- Protects the soldered wiring inside a serial adapter while a hot outer body is moulded round it under pressure.
- Datum: plug flange front, y = 0; socket flange front at 49.6. Back shells end at y = 5 and 44.6, with flat ends about 39.7 x 9.1 and 17.3 x 8.9.
- Retainer bosses stand 0.6 out of the shells; tails end at y = 8.3 and 41.3, on 2.77 pitch in rows 2.84 apart.
- 0.9 mm wires, socket contact to pin (crossing height): 1-8 (1.5), 2-3 (-0.5), 3-2 (0.5), 4-20 (-0.5), 5-7 (0.5), 6-6 (-1.5), 7-4 (-0.5), 8-5 (-0.5), 9-22 (-1.5). They cross between y = 9.3 and 32.
- Ground wire between the shells at x = 2.77, height -3.55, crossing at -1.5.
- Outer body: 15.2 thick, 43.4 wide over the plug's shell to y = 7.3, 39.6 to y = 10.4, tapering to an 18 x 13 neck, then 21.4 wide from y = 41.5 over the socket's shell. It needs about 2 mm of cover, and a tie between its faces.
- Foil 0.1 thick is wrapped round the core, and is open wherever the core has a through hole.
- 200,000 a year.

Wires and joints can't stand a fast, hot melt, so this piece is low-density polyethylene moulded round them at low pressure. The tool's halves close round the back shells.

It is 8.8 thick, which covers every wire and still fits the flat ends of both shells. The width follows the body: 38.6 at the plug's shell, 36 at y = 7 to 9, then a taper to 13.6 along the neck and 16 at the socket's shell. That leaves the outer moulding about 2 mm on taper and neck and 3 on the faces.

Two 3 mm holes pass through at (10.5, 13.5) and (8.7, 18.5), where no wire runs. The foil is cut open over both ends of each, so the body's melt fills them and joins its two faces. They widen outwards by 1 degree from mid-height, so the tool's pins draw.

The wires hinder shrinkage along the length, so the tool is cut to true size and adjusted at try-out.

The model, in FreeCAD:

```python
"""Core."""

import FreeCAD as App
import Part
from FreeCAD import Vector
from math import cos, radians, sin, tan

PITCH, ROW_GAP, D_SLOPE = 2.77, 2.84, 10
DRAFT = 1
LOOSE = 0.15
PLUG = dict(ways=25, w=38.96, h=8.36, r=2.6, window=-1)
SOCKET = dict(ways=9, w=16.33, h=7.9, r=2.5, window=-0.9)
BACK_END = 5
BOSS_END = 5.6
TAIL_END = 8.3
CUP_D = 1.5
CUP_DEPTH = 2.3
FORK_T = 0.4
FORK_TAIL = 1.8
LENGTH = 49.6
CORE_H, CORE_TAILS, CORE_NECK = 8.8, (36, 3), (13.6, 4)
CORE_ROWS = [(BACK_END, 38.6, 3), (7, *CORE_TAILS), (9, *CORE_TAILS), (27.4, *CORE_NECK), (41.5, *CORE_NECK), (LENGTH - BACK_END, 16, 3)]
CORE_HOLES, CORE_HOLE_D = [(10.5, 13.5), (8.7, 18.5)], 3
WIRE_D, WIRE_LEAD, WIRE_RAMP, WIRE_CROSSED, WIRE_BEND_R = 0.9, 1, 4.5, 32, 2
SHIELD_WIRE_X, SHIELD_WIRE_Z, SHIELD_WIRE_HEIGHT = PITCH, -3.55, -1.5
WIRING = {"DCD": (1, 8, 1.5), "RXD": (2, 3, -0.5), "TXD": (3, 2, 0.5), "DTR": (4, 20, -0.5), "GND": (5, 7, 0.5),
          "DSR": (6, 6, -1.5), "RTS": (7, 4, -0.5), "CTS": (8, 5, -0.5), "RI": (9, 22, -1.5)}
PLUG_AT = App.Placement(Vector(0, 0, 0), App.Rotation(Vector(1, 0, 0), 90))
SOCKET_AT = App.Placement(Vector(0, LENGTH, 0), App.Rotation(Vector(0, 1, 1), 180))


def ways(c):
    """Contact places in the order of their numbers; a socket counts the other way round."""
    way = 1 if c is PLUG else -1
    rows = ((c["ways"] // 2 + 1, ROW_GAP / 2), (c["ways"] // 2, -ROW_GAP / 2))
    return [(way * (k - (n - 1) / 2) * PITCH, y) for n, y in rows for k in range(n)]


def d_cup(c, at, grow, z0, z1):
    """A solid of the connector's D, grown all round, from z0 to z1."""
    x, y = c["w"] / 2 - c["r"], c["h"] / 2 - c["r"]
    narrow = x - 2 * y * tan(radians(D_SLOPE))
    corners = [(-narrow, -y), (narrow, -y), (x, y), (-x, y), (-narrow, -y)]
    face = Part.Face(Part.makePolygon([Vector(px, py, z0) for px, py in corners]))
    cup = face.makeOffset2D(c["r"] + grow).extrude(Vector(0, 0, z1 - z0))
    cup.Placement = at * cup.Placement
    return cup


def bent_path(points, radius):
    """A path through the points with its corners rounded."""
    edges, at = [], points[0]
    for before, corner, after in zip(points, points[1:], points[2:]):
        u, v = (corner - before).normalize(), (after - corner).normalize()
        half = u.getAngle(v) / 2
        trim = radius * tan(half)
        bend_start, bend_end = corner - u * trim, corner + v * trim
        bend_middle = corner + (v - u).normalize() * (radius / cos(half) - radius)
        edges.append(Part.LineSegment(at, bend_start).toShape())
        edges.append(Part.Arc(bend_start, bend_middle, bend_end).toShape())
        at = bend_end
    edges.append(Part.LineSegment(at, points[-1]).toShape())
    return Part.Wire(edges)


def lead(start, end, height):
    """A wire that leaves the plug straight, crosses the others at its own height, and runs straight along the neck."""
    y0, y1 = TAIL_END + WIRE_LEAD, LENGTH - TAIL_END - WIRE_LEAD
    across = [Vector(start.x + (end.x - start.x) * (y - y0) / (WIRE_CROSSED - y0), y, height)
              for y in (y0 + WIRE_RAMP, WIRE_CROSSED)]
    path = bent_path(
        [start, Vector(start.x, y0, start.z), *across, Vector(end.x, y1, end.z), end], WIRE_BEND_R
    )
    # conductor, insulation and soldered ends at one diameter
    profile = Part.Wire(Part.Circle(start, Vector(0, -1, 0), WIRE_D / 2).toShape())
    return path.makePipeShell([profile], True, False)


def make_wire(signal):
    contact, pin, height = WIRING[signal]
    start = PLUG_AT.multVec(Vector(*ways(PLUG)[pin - 1], CUP_DEPTH - TAIL_END))
    end = SOCKET_AT.multVec(Vector(*ways(SOCKET)[contact - 1], CUP_DEPTH - TAIL_END))
    return lead(start, end, height)


def make_shield_wire():
    # Its stripped ends are bent over and soldered flat on the back shells; they are drawn butting on them
    return lead(*[Vector(SHIELD_WIRE_X, y, SHIELD_WIRE_Z) for y in (BACK_END, LENGTH - BACK_END)], SHIELD_WIRE_HEIGHT)


def wiring():
    """All that the core is moulded round: the retainers' bosses, the tails with their solder, and the wires."""
    plug_boss = d_cup(PLUG, PLUG_AT, PLUG["window"] - LOOSE, -BACK_END, -BOSS_END)
    socket_boss = d_cup(SOCKET, SOCKET_AT, SOCKET["window"] - LOOSE, -BACK_END, -BOSS_END)
    # The melt runs into the sixteen unwired cups; they are drawn empty
    cups = Part.makeCompound([
        Part.makeCylinder(CUP_D / 2, TAIL_END - BOSS_END, Vector(x, y, -TAIL_END))
        for x, y in ways(PLUG)
    ])
    cups.Placement = PLUG_AT
    forks = Part.makeCompound([
        Part.makeBox(FORK_T, FORK_TAIL, TAIL_END - BOSS_END, Vector(x - FORK_T / 2, y - FORK_TAIL / 2, -TAIL_END))
        for x, y in ways(SOCKET)
    ])
    forks.Placement = SOCKET_AT
    wires = [make_shield_wire(), *map(make_wire, WIRING)]
    return plug_boss.multiFuse([socket_boss, *cups.Solids, *forks.Solids, *wires])


def core_row(y, w, r):
    """The core's outline at y, a rectangle with rounded corners."""
    x, z = w / 2 - r, CORE_H / 2 - r
    arcs = [
        [Vector(cx + r * cos(radians(a)), y, cz + r * sin(radians(a))) for a in (a0, a0 + 45, a0 + 90)]
        for cx, cz, a0 in ((x, z, 0), (-x, z, 90), (-x, -z, 180), (x, -z, 270))
    ]
    edges = []
    for arc, following in zip(arcs, arcs[1:] + arcs[:1]):
        edges.append(Part.Arc(*arc).toShape())
        edges.append(Part.LineSegment(arc[-1], following[0]).toShape())
    return Part.Wire(edges)


def core_form():
    rows = [core_row(y, w, r) for y, w, r in CORE_ROWS]
    form = Part.makeLoft(rows, True, True).removeSplitter()
    wide = CORE_HOLE_D / 2 + CORE_H * tan(radians(DRAFT))
    for x, y in CORE_HOLES:
        for way in (1, -1):
            form = form.cut(Part.makeCone(CORE_HOLE_D / 2, wide, CORE_H, Vector(x, y, 0), Vector(0, 0, way)))
    return form


result = core_form().cut(wiring())
Part.show(result)
```
